This part joins the left upright of a robot's sliding mast to two size 25 rail carriages and takes the push of the slide drive. Take the first carriage's centre as datum, y toward the wall and x outward. The second carriage is at y = 246; both are 48 mm wide, 84 mm long, with M6 threads at 35 × 35 mm. The upright's outer face is at x = -45, from y = -20 to 60, and a 12 mm thick stiffener stands along that face as far as y = 286. The drive's plate bolts on with two M6 screws at x = 50 and 73, against a face at y = 126. That plate begins at x = 37 and carries a ball nut, whose axis lies at x = 130. Pressing at 5.4 m and the mast's weight load one carriage with about 4.2 kN, and the drive adds up to 4,300 N along y. The carriages must sit flat and parallel after the mast is welded. 100 a year.

Flatness after welding settles the method. The part is laser-cut from 15 mm S235 and welded to upright and stiffener; then the carriage seat is milled 1.5 mm deep and drilled in one set-up. The step left by the cutter is a shoulder that locates both carriages sideways. The bolted face at y = 126 holds the ball nut square to its screw, and a laser-cut edge can lean by 0.2 mm over 13.5 mm, nearly 1 degree. So it is cut with 1 mm to spare and milled in the same set-up; the cutter may leave a radius of up to 5 mm in the inner corner.

The plate is 334 mm long, enough to take the screws of both carriages and give the stiffener its foot. From the stiffener's face to the carriage's middle is 33 mm. With 4.2 kN on about 84 mm of plate, 15 mm thick, the stress is 4,200 × 33 / 3,150 = 44 MPa.

An ear grows from the outer edge for the drive, so no separate bracket is needed. It reaches x = 85 and has a sloping flank on the side away from the bolted face, which leads the push into the plate. Its two M6 threads go 16 mm into the edge, in the middle of the 13.5 mm left after milling. The drive pulls 99 mm outside the ear's root, which is 70 mm deep: 4,300 × 99 / 11,025 = 39 MPa. The pull also tips the drive's plate about its inner edge, 93 mm from the axis, with the screws 13 and 36 mm from that edge. The outer screw then takes 4,300 × 93 × 36 / (13² + 36²) = 9.8 kN. An M6 of class 8.8, tightened to 75% of its 11.6 kN proof load, clamps with only 8.7 kN, and the joint could open under the full pull and tilt the ball nut. So both screws must be of class 12.9: 75% of 19.5 kN is 14.6 kN.

The part in CadQuery (millimetres):

```python
"""Left saddle (side = -1). Rides on two carriages, and has their shoulder and an ear for the drive's plate.

The first carriage's centre lies at x = -235, y = 492, and outward is -x; z = 0 is the underside before milling.
With side = 1 the program gives the right saddle, which has no ear and leaves the carriages 1 mm of play at the shoulder.
"""

import cadquery as cq

DECK_Z = 272
BLOCK_H = 40
BLOCK_W = 48
BLOCK_HOLES = 35
SEAT = 1.5
SLIDE_RAIL_X = 235
SLIDE_BLOCK_YS = (492, 738)
SLIDE_Z = DECK_Z - SEAT
SADDLE_Z, SADDLE_T, SADDLE_X = SLIDE_Z + BLOCK_H - SEAT, 15, 266
EAR_SCREW_Z = SADDLE_Z + (SADDLE_T + SEAT) / 2
NUT_Y = 618
NUT_PLATE_SCREWS = (285, 308)
MAST_X = 150
FIXED = 80
CLEAR = {3: 3.4, 4: 4.5, 5: 5.5, 6: 6.6, 8: 9, 10: 11, 12: 13.5, 16: 17.5}  # ISO 273 clearance holes


def square_of(a, b=None):
    return [(u * a / 2, v * (b or a) / 2) for u in (-1, 1) for v in (-1, 1)]


BLOCK_SCREWS = square_of(BLOCK_HOLES)


def saddle_shoulder(side):
    return SLIDE_RAIL_X - BLOCK_W / 2 - (side > 0)


side = -1

x0, y0, y1, tip = MAST_X + FIXED / 2, SLIDE_BLOCK_YS[0] - 40, SLIDE_BLOCK_YS[1] + 48, NUT_PLATE_SCREWS[1] + 12
ear = [(SADDLE_X, NUT_Y - 70), (tip, NUT_Y - 30), (tip, NUT_Y), (SADDLE_X, NUT_Y)] * (side < 0)
outline = [(x0, y0), (SADDLE_X, y0), *ear, (SADDLE_X, y1), (x0, y1)]
shoulder = saddle_shoulder(side)

seat = cq.Workplane("XY").box(tip - shoulder, y1 - y0, SEAT, centered=(True, True, False)).translate(
    (side * (shoulder + tip) / 2, (y0 + y1) / 2, 0)
)

saddle = (
    cq.Workplane("XY")
    .polyline([(side * x, y) for x, y in outline])
    .close()
    .extrude(SADDLE_T)
    # the outer corners, but not those of the ear's straight side
    .edges("|Z")
    .filter(lambda e: abs(e.Center().x) > x0 + 1 and abs(e.Center().y - NUT_Y) > 1)
    .fillet(8)
    .cut(seat)
    .pushPoints([(side * SLIDE_RAIL_X + u, y + v) for y in SLIDE_BLOCK_YS for u, v in BLOCK_SCREWS])
    .circle(CLEAR[6] / 2)
    .cutBlind(SADDLE_T)
)

if ear:
    ear_holes = (
        cq.Workplane("XZ", origin=(0, NUT_Y, EAR_SCREW_Z - SADDLE_Z))
        .pushPoints([(-x, 0) for x in NUT_PLATE_SCREWS])
        .circle(6 / 2)
        .extrude(16)
    )
    saddle = saddle.cut(ear_holes)

result = saddle
```
